This lever presses a brake shoe into a 222 mm grooved wheel of a gate operator. From its pivot, an 11.9 mm stud, the shoe's 4 mm pin is 13.7 mm to the right and 37.6 mm up, and must be held fast in the lever; the shoe's cheeks are 6.8 mm apart and its back is 8 mm from the pin. The wheel's axis is 98.1 mm left and 78.3 mm up, in the lever's own plane. A spring and the lever's weight act 223.1 mm left of the pivot with 24 N downward, through a washer 30 mm across that seats 51 mm below pivot height. There the lever passes a lifting rod's window, 7 mm wide, open from 43.5 to 64.5 mm below the pivot. The shoe needs at least 120 N and its pin sees up to 200 N. 1,500 a year.

The wheel lies in the lever's plane, so the lever has to go round it. A short arm runs from the pin through the pivot, bends, and continues as a long arm 56 mm below pivot height, its upper edge 16 mm under the wheel.

The arms measure 223 and 40 mm, so 24 N becomes 134 N at the shoe. The highest bending stress, beside the pivot, is about 24 x 223 / 196 mm³ = 27 MPa in a section 14 mm high and 6 mm thick.

S235 plate of 6 mm fits between the cheeks with 0.8 mm to spare. The outline is cut by laser. The pivot hole is cut small and reamed to 12 mm; the pin's hole is drilled and reamed to 3.98 mm, so that the pin presses in. The end round the pin has a 7 mm radius and stays 1 mm off the shoe's back.

The tail narrows to 10 mm for the window and runs 16 mm past the spring's axis to support the washer. Zinc plating protects it.

The model, in FreeCAD:

```python
"""Lock lever. The pivot is the origin; the short arm carries the shoe, the long one runs under the sheave to the rod."""

from math import cos, radians, sin, tan

import FreeCAD as App
import Part
from FreeCAD import Vector

BAR = 6
UPPER_Z = 555.3
PIN_D = 4
PIN_GRIP = 0.02
SHOE_ANGLE = -20
SHOE_R = 119
SHOE_ARM = 40
SHOE_X, SHOE_Z = SHOE_R * cos(radians(SHOE_ANGLE)), UPPER_Z + SHOE_R * sin(radians(SHOE_ANGLE))
PIVOT_X, PIVOT_Z = SHOE_X + SHOE_ARM * sin(radians(SHOE_ANGLE)), SHOE_Z - SHOE_ARM * cos(radians(SHOE_ANGLE))
LEVER_W = 14
LEVER_TAIL_Z = 421
LEVER_TAIL = 10
PIVOT_D = 12
ROD_X = -125
KNEE_R = 40


def across(point, distance, angle=SHOE_ANGLE):
    """The point moved square to the short arm, away from the rod."""
    return point + Vector(distance * cos(radians(angle)), distance * sin(radians(angle)), 0)


nose = Vector(SHOE_X - PIVOT_X, SHOE_Z - PIVOT_Z, 0)
tail, end = LEVER_TAIL_Z - PIVOT_Z, ROD_X - PIVOT_X - 16
knee = Vector(tail * nose.x / nose.y, tail, 0)
bend = Vector(knee.x - KNEE_R * tan(radians(90 + SHOE_ANGLE) / 2), tail + KNEE_R, 0)  # centre of the knee's arc
half = LEVER_W / 2
mid_angle = (SHOE_ANGLE - 90) / 2  # middle of the knee's arc

p1 = Vector(end + 50, tail - half, 0)
p2 = Vector(bend.x, tail - half, 0)
p3 = across(bend, KNEE_R + half)
p4 = across(nose, half)
p5 = across(nose, -half)
p6 = across(bend, KNEE_R - half)
p7 = Vector(bend.x, tail + half, 0)
p8 = Vector(end + 50, tail + half, 0)

outline = [
    Part.LineSegment(p1, p2),
    Part.Arc(p2, across(bend, KNEE_R + half, mid_angle), p3),
    Part.LineSegment(p3, p4),
    Part.Arc(p4, across(nose, half, SHOE_ANGLE + 90), p5),
    Part.LineSegment(p5, p6),
    Part.Arc(p6, across(bend, KNEE_R - half, mid_angle), p7),
    Part.LineSegment(p7, p8),
    Part.Arc(p8, Vector(end + 50 - half, tail, 0), p1),
]
lever = Part.Face(Part.Wire([curve.toShape() for curve in outline])).extrude(Vector(0, 0, BAR))

rod_end = Part.makeBox(60, LEVER_TAIL, BAR, Vector(end, tail - LEVER_TAIL / 2, 0))
upright = [e for e in rod_end.Edges if abs(e.tangentAt(e.FirstParameter).z) > 0.99]
rod_end = rod_end.makeFillet(2, upright)

boss = Part.makeCylinder(PIVOT_D / 2 + 5, BAR)

result = lever.multiFuse([rod_end, boss]).removeSplitter()
result = result.cut(Part.makeCylinder(PIVOT_D / 2, BAR + 2, Vector(0, 0, -1)))
result = result.cut(Part.makeCylinder((PIN_D - PIN_GRIP) / 2, BAR + 2, nose + Vector(0, 0, -1)))

Part.show(result)
```
